The off-centre weight that makes a toy robot shake.

- Wanted: a sideways pull of at least 0.9 N at 3,550 rpm, and 0.6 N at 2,950 rpm when the cells are tired.
- Axle, from the step that the weight sits on (z = 0): 3.60 mm thick, tapering to 3.33 at z 9.5, with a flat on +y 0.95 to 0.82 mm from the axis. Two sprung barbs on its end close at z 9.7.
- Below: a wheel's hub ends 3.7 mm under z 0, its rim 6.3 mm under.
- Free room: 35 mm out from the axis.
- It should also take a 4 mm axle of the building system, beside its own.
- A child pushes it on, and may touch it while it turns.
- Yearly need: 20,000.

The pull comes from mass times distance, so a light plastic fin will do if it is long enough; no metal weight is needed. The clip is one ABS moulding.

The fin reaches 20 mm from the axis, 3.8 mm thick and 9.5 mm high. Outside the hub it has 0.62 g at 11.7 mm, or 7.3 g mm. That gives 1.0 N at 3,550 rpm and 0.7 N at 2,950. Its upright corners are rounded for fingers, and so are the clip's outer top edges, which a finger from above meets: square, they would strike it with a hard corner nearly 60 times a second. Their 0.5 mm radius costs the fin under 1% of its pull. The eye's bore and slot keep square edges, but are too narrow for a fingertip.

Across the fin sit an eye for a 4 mm axle, 9.2 mm out on one side, and a short wing on the other. The eye's bore is 3.92 mm over the last 2.5 mm. In a closed ring of ABS that would press with some 15 MPa, and the axle would need about 100 N or more to go in, too much for a child. So a 1 mm slot runs through the eye's outer wall, over the full height and facing away from the hub, and the wall springs open as two arms, 1.6 mm thick. Each takes some 25 N to give the 0.06 mm that the axle needs, and the eye's back bears as much: 75 N in all, which at a friction of 0.3 makes a push of some 23 N. A child can manage that, and the eye still grips.

The height of 9.5 mm fills the space between the axle's step and its barbs with 0.2 mm to spare. The bore has a flat for the drive. It is eased at the mouth and grips only at the top, where the axle's prongs give, so it goes on by hand. The mould is gated into the fin, the thickest part.

The model, in build123d:

```python
"""Rotor clip. The unbalance: an eye on one side of the hub, a short wing on the other and a fin across them."""

import math
from build123d import *

AXLE_D = 4
PRESS = 0.08  # interference on the diameter of a fit that is pressed in the factory, or by a child where a slot lets it spring, as in the eye
HAND_PRESS = 0.03  # the same for a fit that the child pushes together; a shoulder and a barb locate each of these
TAPER = 0.8  # of the rotor's axle and of the sockets, so that they draw
SEAT = 2.5  # the socket of a straight part is straight over this length and opens by the taper
LEAD_IN = 0.3
DRAFT = 0.5  # ribs, bosses and cores
ADAPTER_Z = 164.5
SPOOL_H = 4.8
CLIP_FLAT = 1.15
CLIP_STEP = 0.15
AXLE_EASE = 0.07  # wheel and clip clear the axle at their mouths and grip at the top, where the slotted hub and the prongs give
HUB_Z = ADAPTER_Z + SPOOL_H
HUB_H = 9
CLIP_Z, CLIP_H, CLIP_HUB_D, CLIP_EYE_AT, CLIP_WING, CLIP_WING_T = 182, 9.5, 7.2, 9.2, 6.7, 2.4
FIN_T = 3.8
FIN_L = 20  # long enough to keep the robot hopping on tired cells
EYE_SLOT = 1  # it lets the eye spring, so that a child can push an axle in
CLIP_EDGE_R = 0.5  # of the outer top edges, which a finger from above meets
BASE = (Align.CENTER, Align.CENTER, Align.MIN)


def lean(height, degrees):
    return height * math.tan(math.radians(degrees))


def turned(*outline):
    """A solid of revolution about z from (radius, z) corners."""
    with BuildPart() as solid:
        with BuildSketch(Plane.XZ):
            Polygon(*dict.fromkeys(outline), align=None)
        revolve(axis=Axis.Z)
    return solid.part


def socket(d, length, press=PRESS):
    """The push-fit bore for a straight pin of diameter d, from z = 0 up: a lead-in, a drafted mouth, and a straight seat."""
    r, start = (d - press) / 2, max(length - SEAT, LEAD_IN)
    mouth = r + lean(start - LEAD_IN, TAPER)
    return turned((0, 0), (mouth + LEAD_IN, 0), (mouth, LEAD_IN), (r, start), (r, length), (0, length))


def axle_outline(flat, z, grow=0):
    """The rotor's tapered axle at height z over the floor, with its flat on the +y side."""
    grow += lean(HUB_Z + HUB_H - z, TAPER)
    with BuildSketch() as outline:
        Circle(AXLE_D / 2 + grow)
        with Locations((0, flat + grow)):
            Rectangle(2 * AXLE_D, AXLE_D, align=(Align.CENTER, Align.MIN), mode=Mode.SUBTRACT)
    return outline.sketch


def axle_socket(flat, start, length, step=0):
    """The push-fit bore, from z = 0 up, of a piece that sits on the axle at height start."""
    rows = ((0, AXLE_EASE + LEAD_IN), (LEAD_IN, AXLE_EASE), (length, 0))
    with BuildPart() as bore:
        loft([Plane.XY.offset(z) * axle_outline(flat, start + z, grow - step - HAND_PRESS / 2) for z, grow in rows], ruled=True)
    return bore.part


with BuildPart() as clip:
    with Locations((0, 0), (-CLIP_EYE_AT, 0)):
        Cone(CLIP_HUB_D / 2, CLIP_HUB_D / 2 - lean(CLIP_H, DRAFT), CLIP_H, align=BASE)
    with BuildSketch():
        with Locations(((CLIP_WING - CLIP_EYE_AT) / 2, 0)):
            RectangleRounded(CLIP_WING + CLIP_EYE_AT, CLIP_WING_T, 0.8)
    extrude(amount=CLIP_H, taper=DRAFT)
    with BuildSketch():
        with Locations((0, -FIN_L / 2)):
            RectangleRounded(FIN_T, FIN_L, 0.8)
    extrude(amount=CLIP_H, taper=DRAFT)
    fillet(clip.edges().group_by(Axis.Z)[-1], CLIP_EDGE_R)
    with Locations((-CLIP_EYE_AT, 0)):
        add(socket(AXLE_D, CLIP_H), mode=Mode.SUBTRACT)
    with BuildSketch():  # the eye's slot, which faces away from the hub and widens downward to draw
        with Locations((-CLIP_EYE_AT, 0)):
            Rectangle(CLIP_HUB_D, EYE_SLOT + 2 * lean(CLIP_H, DRAFT), align=(Align.MAX, Align.CENTER))
    extrude(amount=CLIP_H + 1, taper=DRAFT, mode=Mode.SUBTRACT)
    add(axle_socket(CLIP_FLAT, CLIP_Z, CLIP_H, CLIP_STEP), mode=Mode.SUBTRACT)

result = clip.part
```
